Under the nose of a floor scrubber, a sprung arm carries a small castor. This piece holds the arm's free end between its two limits. Take as datum the corner where a horizontal steel shelf, 6.35 mm thick, meets the front of an upright bulkhead; the bulkhead's lower edge lies 18.6 mm below the shelf's underside. The arm runs across the machine and ends in a tongue 30 mm wide, centred 87 mm ahead of the bulkhead. At rest the tongue's underside lies 96.6 mm below the shelf, pressed down with 180 N. At the top of its travel, tilted 11°, its upper face must stop 41.6 mm below the shelf, with up to 420 N. Stay within 144 mm below the shelf and 170 ahead of the bulkhead. One a machine, 200 a year, in floor spray.

Both stops act on the same tongue, so one window can be both: its sill carries the arm at rest and its head ends the travel. That makes the piece a flat rib, laser-cut from 6.35 mm S235 and welded under the shelf.

The window is 32 mm wide, 1 mm free on each side of the tongue, and 55 high. Posts of 15 mm flank it, and the sill is 14 deep. With 180 N in the middle of the 32 mm span the sill sees 180 × 32 / 4 = 1.4 N m, about 7 MPa, so strength doesn't set these sizes.

A tail of the rib's own plate runs back under the shelf to the bulkhead, 18.6 mm deep, so the weld holds it on two faces. A 20 mm tab on top drops into the shelf and places the window before welding.

CAD program (build123d, mm):

```python
"""Tip seat. A rib under the shelf. The arm's tongue runs in its window, whose sill bears the spring's preload and whose head stops the way up.
The rib is drawn flat: -x points ahead, y up from the floor, and z is its thickness. The corner of bulkhead and shelf's underside lies at x = -410, y = 194.65."""

import math
from build123d import *

PLATE = 6.35
COVER_WALL = 4
TAB_L = 20
BULKHEAD_Y = -410
BUMPER_TOP = 205
BUMPER_CUT_Z = 176
TOWER_X = -70
TOWER_HALF = 54
TIP_AT = (78, -497)
TIP_Z = 98
TIP_SWING = 11
TIP_TONGUE = 15
SHELF_Z = BUMPER_TOP - COVER_WALL - PLATE
TIP_SEAT_X = TOWER_X + TOWER_HALF
TIP_SEAT_Y = (-528, -466)
BULKHEAD_Z = BUMPER_CUT_Z
LUG_H = 20
TIP_PIVOT = Vector(230, -465, TIP_Z + PLATE + LUG_H)


def outline(points, radius=0, plane=Plane.XY):
    with BuildSketch() as shape:
        with BuildLine():
            Polyline(*points, close=True)
        make_face()
        if radius:
            fillet(shape.vertices(), radius)
    face = shape.face()
    return plane * (face if face.normal_at().Z > 0 else -face)


def tabs_on(edge, along, way, host, upright=False):
    """Tabs for plate(), on the edge at that coordinate; they end 1 inside a plate of the thickness host."""
    out = sorted((edge, edge + way * (host - 1)))
    return [(out, (p - TAB_L / 2, p + TAB_L / 2))[::1 if upright else -1] for p in along]


def plate(points, thickness, holes=(), radius=0, tabs=(), windows=()):
    """A flat piece from its outline, its holes (x, y, diameter), its tabs (x and y limits) and the faces of other openings."""
    with BuildPart() as piece:
        with BuildSketch():
            add(outline(points, radius))
            for (x0, x1), (y0, y1) in tabs:
                add(outline([(x0, y0), (x1, y0), (x1, y1), (x0, y1)]))
            for x, y, d in holes:
                with Locations((x, y)):
                    Circle(d / 2, mode=Mode.SUBTRACT)
            for window in windows:
                add(window, mode=Mode.SUBTRACT)
        extrude(amount=thickness)
    return piece.part


(y0, y1), y, swing = TIP_SEAT_Y, TIP_AT[1], math.radians(TIP_SWING)
head = TIP_PIVOT.Z - LUG_H / math.cos(swing) + (TIP_PIVOT.X - TIP_SEAT_X + PLATE) * math.tan(swing)
shape = [(BULKHEAD_Y, BULKHEAD_Z), (BULKHEAD_Y, SHELF_Z), (y0, SHELF_Z), (y0, TIP_Z - 14), (y1, TIP_Z - 14), (y1, BULKHEAD_Z - 26), (y1 + 26, BULKHEAD_Z)]
window = outline([(y - TIP_TONGUE - 1, TIP_Z), (y + TIP_TONGUE + 1, TIP_Z), (y + TIP_TONGUE + 1, head), (y - TIP_TONGUE - 1, head)])

result = plate(shape, PLATE, tabs=tabs_on(SHELF_Z, [y], 1, PLATE), windows=[window])
```
